The thumb drives this part 9.5 mm down a pipette's back to push the tip off. Heights are from the handle's lower rim, distances from the piston's axis.

- **Channel:** 13.3 mm wide at 12.4 mm out, 10 mm wide at its back, 18.95 mm out.
- **Inside it:** the frame's spine, 9.9 mm wide at 12.4 mm and reaching 17.25 mm out. A ledge 4.4 mm wide, 56 to 60 mm up, carries the return spring: 4.6 mm across, 33 mm long, 4.6 to 7.8 N.
- **Lower stop:** the handle's shelf at 95 mm, reaching 21.2 mm out.
- **Sleeve to be driven:** floor at 2 mm; a hook 3 mm wide, its barb's underside at 6 mm, from 17.45 to 18.25 mm out; two kerbs 17.35 mm out, 6.9 mm apart.

The sleeve must return with the pusher, yet unhook by hand at full travel. Release takes about 25 N, worst case 50 N. Ethanol wipes, 4 °C. 50,000 a year.

The spine fills the middle of the channel, so the pusher is a trough with 1.3 mm walls, open towards the axis. Its back clears the spine by 0.25 mm. I mould it in polypropylene, because the latch has to flex.

The head starts 104.5 mm up, which is the shelf plus 9.5 mm of travel. It is up to 15 mm wide and reaches 29 mm out, so the thumb has 7.8 mm beyond the shelf.

A cross wall at 93 mm takes the spring. Two ribs 5 mm apart keep the long coil straight and pass on either side of the ledge.

At the foot, the two side walls stand on the sleeve's floor, in front of its kerbs. They have about 13 mm², so 50 N gives 4 MPa. Between the kerbs hangs a tongue 6.4 mm wide and 14 mm long, with an eye for the hook. At full travel 6.5 mm of it stands out of the handle. Lifting it 0.75 mm off the barb strains it by 1.5 × 1.3 × 0.75 / 11.2² = 1.2%.

The part in CadQuery (millimetres):

```python
"""Ejector pusher."""

import cadquery as cq

DRAFT = 0.6
FIT = 0.1
CLOSE = 0.05
SHELF_Z = 95
RIB_Z = 56
LEDGE_T = 4
END_PLAY = 0.2
EJECT, PAD_X, PAD_W, PAD_H = 9.5, 29, 15, 6
PUSHER_X0, PUSHER_X1, PUSHER_W0, PUSHER_W1, PUSHER_WALL = 12.4, 18.8, 13, 9.8, 1.3
SLEEVE_FLOOR = 2
LATCH_X = PUSHER_X1 - PUSHER_WALL - CLOSE
LATCH_Z = 6
LATCH_W = 3
TONGUE_Z, TONGUE_TOP, TONGUE_W = SLEEVE_FLOOR + 1, 17, 6.4
HEEL_X = LATCH_X - 2 * FIT
EJECTOR_Z = RIB_Z + LEDGE_T
SEAT_Z = 93
EJECTOR_SPRING = 0.5, 4.6, 24, 47, SEAT_Z - EJECTOR_Z


def rounded_rect(width, height, radius):
    """A centred rectangle with rounded corners."""
    return cq.Sketch().rect(width, height).vertices().fillet(radius)


def pusher_plan(grow, front=PUSHER_X0):
    """Outline of the pusher's stem, or of the hollow in it."""
    flare = (PUSHER_W0 - PUSHER_W1) / 2 / (PUSHER_X1 - PUSHER_X0)
    back = PUSHER_X1 + grow
    back_y = PUSHER_W1 / 2 + 0.8 * grow
    front_y = PUSHER_W0 / 2 + grow + flare * (PUSHER_X0 - front)
    points = [(back, back_y), (front, front_y), (front, -front_y), (back, -back_y), (back, back_y)]
    return cq.Sketch().polygon(points).vertices(">X").fillet(1.8 + grow)


def thumb_pad(wall):
    """The pusher's head, or the hollow in it."""
    rows = [(PUSHER_X0 - wall, PAD_W, PAD_H), (20, PAD_W - 0.8, PAD_H - 0.9), (25, PAD_W - 2.5, PAD_H - 1.6)]
    rows += [(PAD_X - 2.5, PAD_W - 3.5, PAD_H - 1.8)] if wall else [(PAD_X - 1.3, PAD_W - 5.5, PAD_H - 2.3), (PAD_X, PAD_W - 9, PAD_H - 3.4)]
    sections = []
    for x, width, height in rows:
        z = SHELF_Z + EJECT + height / 2 + (x - PUSHER_X0) * 0.02
        outline = cq.Workplane("YZ", origin=(x, 0, z)).rect(width - 2 * wall, height - 2 * wall).val()
        sections.append(outline.fillet2D(0.4 if wall else 1.1, outline.Vertices()))
    return cq.Workplane(obj=cq.Solid.makeLoft(sections))


head_z, rib_y, rib_z = SHELF_Z + EJECT, EJECTOR_SPRING[1] / 2 + 0.2, RIB_Z + EJECT + 1

stem = (
    cq.Workplane("XY", origin=(0, 0, SLEEVE_FLOOR))
    .placeSketch(pusher_plan(0))
    .extrude(head_z + 0.5 - SLEEVE_FLOOR)
)

# channel over the frame's spine and round the spring
channel = (
    cq.Workplane("XY", origin=(0, 0, SLEEVE_FLOOR))
    .placeSketch(pusher_plan(-PUSHER_WALL, PUSHER_X0 - 1))
    .extrude(head_z - SLEEVE_FLOOR)
)
seat = (
    cq.Workplane("YZ", origin=(PUSHER_X1, 0, SEAT_Z + 1))
    .rect(PUSHER_W0, 2.2)
    .extrude(PUSHER_X0 - PUSHER_X1, taper=DRAFT)
)
channel = channel.cut(seat)
for side in (1, -1):  # ribs, flared to find the spring, running up into the seat
    outline = [(0.6, rib_z), (1.1, rib_z), (1.1, SEAT_Z + 1), (0, SEAT_Z + 1), (0, rib_z + 2)][::side]
    rib = (
        cq.Workplane("YZ", origin=(PUSHER_X1, 0, 0))
        .polyline([(side * (rib_y + y), z) for y, z in outline])
        .close()
        .extrude(PUSHER_X0 - PUSHER_X1, taper=DRAFT)
    )
    channel = channel.cut(rib)

pusher = stem.cut(channel).union(thumb_pad(0)).cut(thumb_pad(PUSHER_WALL))

# leave the tongue with its eye, and two heels that stand against the sleeve's kerbs
tongue = (
    cq.Workplane("YZ", origin=(HEEL_X, 0, TONGUE_TOP))
    .placeSketch(rounded_rect(TONGUE_W, 2 * (TONGUE_TOP - TONGUE_Z), 1.5))
    .extrude(2 * PUSHER_WALL)
)
eye = (
    cq.Workplane("YZ", origin=(HEEL_X, 0, LATCH_Z - END_PLAY + 1.5))
    .placeSketch(rounded_rect(LATCH_W + 0.8, 3, 0.3))
    .extrude(2 * PUSHER_WALL)
)
around_tongue = (
    cq.Workplane("YZ", origin=(HEEL_X, 0, 0))
    .rect(PUSHER_W0, 2 * TONGUE_TOP)
    .extrude(2 * PUSHER_WALL)
    .cut(tongue)
)
pusher = pusher.cut(around_tongue).cut(eye)

lead_in = (
    cq.Workplane("XZ")
    .polyline([(LATCH_X, TONGUE_Z), (LATCH_X + 0.65, TONGUE_Z), (LATCH_X, TONGUE_Z + 1.2)])
    .close()
    .extrude(TONGUE_W / 2, both=True)
)

result = pusher.cut(lead_in)
```
